Two tanks ride side by side in the loading drawer of a slide stainer and must stand within 3 mm of where its hook expects them. This loose insert locates them in the drawer's drip pan. The pan is 127.5 x 136 mm inside, with a 1.5 mm radius where floor meets walls.

From the pan's centre, the tanks stand 33.25 mm to each side, with their long axes along the 136 mm. Each has a foot 42 x 112 mm, 4 mm high, with 4 mm corner radii, below a wider flat underside. A filled tank weighs about 7 N. Tanks are lifted out by hand, and the insert comes out for wiping. Xylene, ethanol, stains and water drip on it. Make 200 a year.

The insert only has to locate two feet and stay put by its weight, so a flat plate is enough. I cut it by laser from 5 mm stainless steel 304 and passivate it. No bend or weld is left to trap stain.

At 5 mm it is thicker than the foot is high, so each tank stands on its flat underside with the foot 1 mm clear of the pan. The two windows are 43.2 x 113.2 mm, giving 0.6 mm of play all round, so a tank drops in easily. The plate itself can shift by up to 1.5 mm in the pan. Together that puts a tank at most 2.1 mm off to a side, still within the hook's 3 mm.

The outline is 124.5 x 133 mm. That is 1.5 mm short of each wall, so the plate lies flat inside the pan's bend radius. The narrowest strip left beside a window is 7.4 mm. Standing tanks cover the windows, so drips run into the pan round the plate's edge, and what stays on top is wiped off. With the tanks out, fingers in the windows lift the plate out.

The part in FreeCAD (millimetres):

```python
"""Load grid, drawn in the stainer's coordinates: the pan's centre is at x = -368.75, y = 125, and its floor at z = 108."""

import FreeCAD as App
import Part
from FreeCAD import Vector

THIN = 1.5  # thickness of the pan's sheet, and its inner bend radius
PITCH, ROW_PITCH = 66.5, 146
COLUMNS = [-402 + k * PITCH for k in range(12)]
ROWS = [125 + k * ROW_PITCH for k in range(3)]
LOAD = COLUMNS[:2]
DECK_Z = 113
WELL_W = 42
WELL_L = 112
WELL_PLAY = 1.2
PAN_Y = (ROWS[0] - 69.5, ROWS[0] + 69.5)
GRID_T = 5
PAN_FLOOR = DECK_Z - GRID_T
DRAWERS = {"load": (sum(LOAD) / 2, PITCH + 8.75)}
RUNNER_T = 10
PANS = {name: (x - half + RUNNER_T, x + half - RUNNER_T) for name, (x, half) in DRAWERS.items()}


def rounded(u, v, r):
    """A block as thick as the grid, with its upright edges rounded."""
    block = Part.makeBox(u[1] - u[0], v[1] - v[0], GRID_T, Vector(u[0], v[0], PAN_FLOOR))
    upright = [e for e in block.Edges if abs(e.Vertexes[0].Z - e.Vertexes[1].Z) > GRID_T / 2]
    return block.makeFillet(r, upright)


def windows(columns, y, size=(WELL_W, WELL_L), r=4):
    w, l = size[0] + WELL_PLAY, size[1] + WELL_PLAY
    return [rounded((x - w / 2, x + w / 2), (y - l / 2, y + l / 2), r) for x in columns]


def inside(span):
    return (span[0] + 2 * THIN, span[1] - 2 * THIN)


plate = rounded(inside(PANS["load"]), inside(PAN_Y), 3)
plate = plate.cut(windows(LOAD, ROWS[0]))

result = plate
Part.show(result)
```
